This part holds a round motor drive board behind a brake and leads its heat into the motor's aluminium sleeve.

Zero is the sleeve's back. The sleeve has a 73.9 mm pilot there; round it the seat lies at -1.5 mm, with M3 threads at 60°, 180° and 300° on an 83 mm circle. The brake is 72 mm across and reaches 25 mm with its screw heads. Above it turns a 50 mm encoder ring.

The board, 92 mm across, has its underside at 35 mm and M3 holes at 0°, 120° and 240° on the same circle. Its heat comes out between 54 and 68 mm diameter, through a soft 1 mm pad pressed to 0.8. Between the screws, terminal pins need 4 mm of free depth near the rim. Motor leads, 9 mm wide, leave sideways at 270°, brake leads at 90° and 19 mm height. 1,500 a year.

Heat decides the material. In 6061 a 9 mm wall, 74 to 92 mm across, has about 2,350 mm² of section; over 36 mm that is roughly 0.1 K/W. Steel would be three times worse or more.

It is round, so I turn it from hollow bar. The 74 mm bore centres on the pilot and clears the brake by 1 mm. At 26.5 mm it steps in to 53 mm, which makes a shelf for the pad and still passes the encoder ring. The shelf lies 0.8 mm below the board's seat, so that step sets the pad's squeeze.

Milling adds three curved troughs, 4.5 mm deep, for the pins. The pads left between them carry the board's threads. The screws to the sleeve start from the trough floors, with their heads sunk. Two windows, 14 mm wide and open at the foot, let the leads out. Anodising follows.

The part in build123d (millimetres):

```python
"""Drive carrier."""

import math
from types import SimpleNamespace as Sizes
from build123d import *

PITCH = {2.5: 0.45, 3: 0.5, 4: 0.7, 5: 0.8, 6: 1, 8: 1, 20: 1.5}  # M8 and M20 are fine threads
CLEARANCE = {2.5: 2.9, 3: 3.4, 4: 4.5, 5: 5.5}
POST_STUD = {2.5: 5, 3: 6, 4: 8}
EDGE = 0.3
BOARD_POSTS = (0, 120, 240)
MOTOR_LEADS, BRAKE_LEADS = 270, 90  # where they leave, in degrees
LARGE = Sizes(name="Large", bearing="6805", journal=25, bearing_d=37, bearing_w=7, shoulder=28.5, washer=1.7, washer_t=0.4, end_wall=11,
              tube_d=20, tube_bore=18, tube_seat=14, tube_fit="H6", steady=Sizes(name="6704", d=27, w=4, grams=(3.4, 2.5)), thread=3,
              motor_ring=50, output_ring=34, ring_grams=(46, 19), head=Sizes(name="iC-MU150", side=5, pole=1.5, pairs=32, tracks=3.6),
              post=35, post_r=41.5, board_d=92, board_hole=14, guide=Sizes(bore=11.4, under=3, top=5, arm=6, tongue=(5, 2.4, 15), screw=12), branch_post=15)
SMALL = Sizes(name="Small", bearing="6802", journal=15, bearing_d=24, bearing_w=5, shoulder=16.2, washer=1.1, washer_t=0.3, end_wall=7.5,
              tube_d=10, tube_bore=8, tube_seat=6.5, tube_fit="H7", steady=Sizes(name="6700", d=15, w=4, grams=(1.1, 0.8)), thread=2.5,
              motor_ring=34, output_ring=23.5, ring_grams=(24, 12), head=Sizes(name="iC-MU200", side=7, pole=2, pairs=16, tracks=4),
              post=24, post_r=24, board_d=56, board_hole=7.5, guide=Sizes(bore=6, under=2.5, top=4, arm=5, tongue=(3.5, 1.8, 9), screw=10), branch_post=8)
CARRIER = Sizes(bore=74, hole=53, rim=76, pilot=1.5, room=26.5, screws=(60, 180, 300), screw=35, grip=29, trough=(81, 12, 4.5), pad=13.5, window=(14, 24))
GAP_PAD = Sizes(bore=54, d=68, t=1, seated=0.8)
UP = (Align.CENTER, Align.CENTER, Align.MIN)
DOWN = (Align.CENTER, Align.CENTER, Align.MAX)
OVER = Rot(180, 0, 0)


def half_section(profile, plane=Plane.XZ):
    """The sketch of a turned shape, from corners (diameter, z) or (diameter, z, chamfer)."""
    with BuildSketch(plane) as section:
        with BuildLine():
            Polyline(*[(d / 2, z) for d, z, *_ in profile], close=True)
        make_face()
        for d, z, size in (corner for corner in profile if len(corner) == 3):
            corner = section.vertices().sort_by_distance((d / 2, z, 0))[0]
            if size > 0:
                chamfer(corner, size)
            else:
                fillet(corner, -size)
    return section.sketch


def on_face(pcd, angles, z, facing=1):
    return [Rot(0, 0, a) * Pos(pcd / 2, 0, z) * (OVER if facing < 0 else Location()) for a in angles]


def holes(places, d, depth, thread=0, through=True, sink=0, counterbore=None, reamed=False):
    """A pattern of holes. Each place lies in a hole's mouth, with z pointing out."""
    return Sizes(places=places, d=d, depth=depth, thread=thread, through=through, sink=sink, counterbore=counterbore, reamed=reamed,
                 drilled=depth + (0 if through else 1.6 * PITCH[thread] if thread else 0.6 * reamed))


def tapped(places, thread, depth, through=False, sink=0):
    return holes(places, thread - PITCH[thread], depth, thread, through, sink)


def drill(*patterns):
    """Cuts patterns of holes into the part that is being built."""
    above = 0.2
    for h in patterns:
        with BuildPart() as cutter, Locations((0, 0, above)):
            Cylinder((h.thread or h.d) / 2, h.depth + above, align=DOWN)
            if h.drilled > h.depth:
                Cylinder(h.d / 2 - 0.1 * h.reamed, h.drilled + above, align=DOWN)
            if h.sink:
                Cone(0, h.sink / 2 + above, h.sink / 2 + above, align=DOWN)
            if h.counterbore:
                Cylinder(h.counterbore[0] / 2, h.counterbore[1] + above, align=DOWN)
        with Locations(*h.places):
            add(cutter.part, mode=Mode.SUBTRACT)


CARRIER_PROFILE = [(CARRIER.bore, -CARRIER.pilot, EDGE), (LARGE.board_d, -CARRIER.pilot, EDGE), (LARGE.board_d, LARGE.post), (CARRIER.rim, LARGE.post),
                   (CARRIER.rim, LARGE.post - GAP_PAD.seated), (CARRIER.hole, LARGE.post - GAP_PAD.seated), (CARRIER.hole, CARRIER.room), (CARRIER.bore, CARRIER.room)]
TROUGH_Z = LARGE.post - CARRIER.trough[2]
CARRIER_TROUGHS = [(a + CARRIER.pad, a + 120 - CARRIER.pad) for a in BOARD_POSTS]  # under the terminals' pins; they leave three pads for the board
CARRIER_HOLES = Sizes(
    sleeve=holes(on_face(2 * LARGE.post_r, CARRIER.screws, TROUGH_Z), CLEARANCE[LARGE.thread], TROUGH_Z + CARRIER.pilot, counterbore=(6, TROUGH_Z + CARRIER.pilot - CARRIER.grip)),
    board=tapped(on_face(2 * LARGE.post_r, BOARD_POSTS, LARGE.post), LARGE.thread, POST_STUD[LARGE.thread] + 0.8))


def head_radius(r):
    """The output's read head lies midway between the master track, whose size its poles set, and the nonius track inside it."""
    return round(r.head.pairs * r.head.pole / math.pi - r.head.tracks / 2, 1)


LARGE.parts = Sizes(motor_head=(22, 90), output_head=(head_radius(LARGE), 90), branch_power=(36.5, 30), branch_bus=(36, 335), shaft_power=(36.5, 205), shaft_bus=(36, 177),
                    fused_power=(37.5, 148), motor=(36.5, MOTOR_LEADS), brake=(37.5, BRAKE_LEADS))
SMALL.parts = Sizes(motor_head=(15, 0), output_head=(head_radius(SMALL), 90), branch_power=(19.5, 26), branch_bus=(21.5, 332), shaft_bus=(22, 166),
                    fused_power=(19.5, 204), motor=(19.5, MOTOR_LEADS), brake=(19.5, BRAKE_LEADS))
LARGE.lean, SMALL.lean = 0, 22  # of the cable beside each board, in degrees; not used for this part
LARGE.leads, LARGE.loop_r, LARGE.loop_h = Sizes(shaft_power=90, shaft_bus=60, branch_power=52, branch_bus=43), 55, 26
SMALL.leads, SMALL.loop_r, SMALL.loop_h = Sizes(shaft_power=52, shaft_bus=33, branch_power=30, branch_bus=26), 32, 14

(pcd, wide, deep), (window_w, window_h) = CARRIER.trough, CARRIER.window
with BuildPart() as carrier:
    revolve(half_section(CARRIER_PROFILE), Axis.Z)
    with BuildSketch(Plane.XY.offset(TROUGH_Z)):
        for start, end in CARRIER_TROUGHS:
            SlotArc(Edge.make_circle(pcd / 2, start_angle=start, end_angle=end), wide)
    extrude(amount=deep, mode=Mode.SUBTRACT)
    with Locations(*on_face(2 * LARGE.post_r, (MOTOR_LEADS, BRAKE_LEADS), -CARRIER.pilot)):  # windows for the leads
        Box(window_w, window_w, window_h, align=UP, mode=Mode.SUBTRACT)
    drill(*vars(CARRIER_HOLES).values())

result = carrier.part
```
